A small drawing robot runs on paper and smooth tables, and its line is only as true as its tyres. The tyre goes on a rim 34 mm across and 7.6 mm wide with a central rib 2 mm wide and 0.8 mm high, cut by six 3 mm notches; the axle lies 20 mm above the floor, and the case's opening leaves room for 20.8 mm of radius. It passes on up to 0.09 N m until it slips, needs a grip of 0.35 on paper, carries 1 to 2 N in use and 57 N for some seconds when a child leans on the robot; 100,000 a year.

Grip on paper without marks calls for a soft, clean rubber, so the tyre is pressed in silicone. It has to stay on without glue. Its bore is 33.2 mm, which the rim stretches by 34 / 33.2, or 2.4%. A groove inside takes the rim's rib and stops the tyre walking off sideways, and six bridges in the groove carry the torque. On the stretched tyre they reach about 0.4 mm into the notches, which are 0.8 mm deep; at 0.09 N m each bridge takes about 0.9 N, and the bore's squeeze on the rim helps.

As moulded it is 40 mm across. Stretched, it grows to about 40.7 mm, because the rubber keeps its volume; the axle then stands about 0.3 mm higher, within the room given.

The middle of the tread is smooth, so the wheel rolls without a ripple that would show in the line. Each shoulder, rounded by 1.2 mm, has 36 notches, 0.5 mm deep, which give edges to bite on a paper's rim. The rubber is soft enough to strip off the core over its own groove.

The part in build123d (millimetres):

```python
"""Tyre. The axle is the z axis; z counts outward from the robot's middle, so the tyre lies from 28 to 35.6. AXLE_Z, the axle's height over the floor, is also the tyre's radius as moulded."""

import math
from build123d import *

DRAFT = 0.6
SLOPE = math.tan(math.radians(DRAFT))
AXLE_Z = 20
TYRE_FROM, TYRE_TO, RIM_R, RIB_W, RIB_H, STRETCH, TREADS = 28, 35.6, 17, 2, 0.8, 0.4, 36
TYRE_X = (TYRE_FROM + TYRE_TO) / 2


def polygon(*corners):
    with BuildSketch() as outline:
        with BuildLine():
            Polyline(*corners, close=True)
        make_face()
    face = outline.sketch.face()
    return face if face.normal_at().Z > 0 else -face


def turned(profile, places=((0, 0),), plane=Plane.XY, mode=Mode.ADD):
    """Revolves a profile of (radius, height) about the plane's normal, at each place."""
    with BuildPart() as plain:
        revolve(Plane.XZ * polygon(*profile), Axis.Z)
    add([plane * Pos(*place) * plain.part for place in places], mode=mode)


def post(d, start, end, places=((0, 0),), plane=Plane.XY, draft=True, mode=Mode.ADD):
    """Round posts or cored holes, d across at start."""
    turned([(0, start), (d / 2, start), (d / 2 - draft * SLOPE * abs(end - start), end), (0, end)], places, plane, mode)


def hole(d, start, end, places=((0, 0),), plane=Plane.XY, lead=0.0):
    """Plain holes, with a lead-in at start."""
    mouth = [(d / 2 + lead, start), (d / 2, start + math.copysign(lead, end - start))] if lead else [(d / 2, start)]
    turned([(0, start), *mouth, (d / 2, end), (0, end)], places, plane, Mode.SUBTRACT)


def rim_rib():
    """The notched rib that snaps into the tyre's groove and drives it."""
    with BuildPart() as rib:
        post(2 * (RIM_R + RIB_H), TYRE_X - RIB_W / 2, TYRE_X + RIB_W / 2, draft=False)
        with Locations((0, 0, TYRE_X)), PolarLocations(RIM_R + 1, 6):
            Box(2, 3, RIB_W, mode=Mode.SUBTRACT)
        hole(2 * RIM_R - 1, TYRE_FROM, TYRE_TO)
    return rib.part


with BuildPart() as tyre:
    post(2 * AXLE_Z, TYRE_FROM, TYRE_TO, draft=False)
    fillet(tyre.edges().filter_by(GeomType.CIRCLE), 1.2)
    hole(2 * (RIM_R - STRETCH), TYRE_FROM, TYRE_TO)  # as moulded; the rim stretches it
    add(rim_rib(), mode=Mode.SUBTRACT)
    for z, start in ((TYRE_FROM, 180 / TREADS), (TYRE_TO, 180 / TREADS)):  # sipes in both shoulders; the crown runs smooth
        with Locations((0, 0, z)), PolarLocations(AXLE_Z, TREADS, start):
            Box(1, 0.9, 5, mode=Mode.SUBTRACT)

result = tyre.part
```
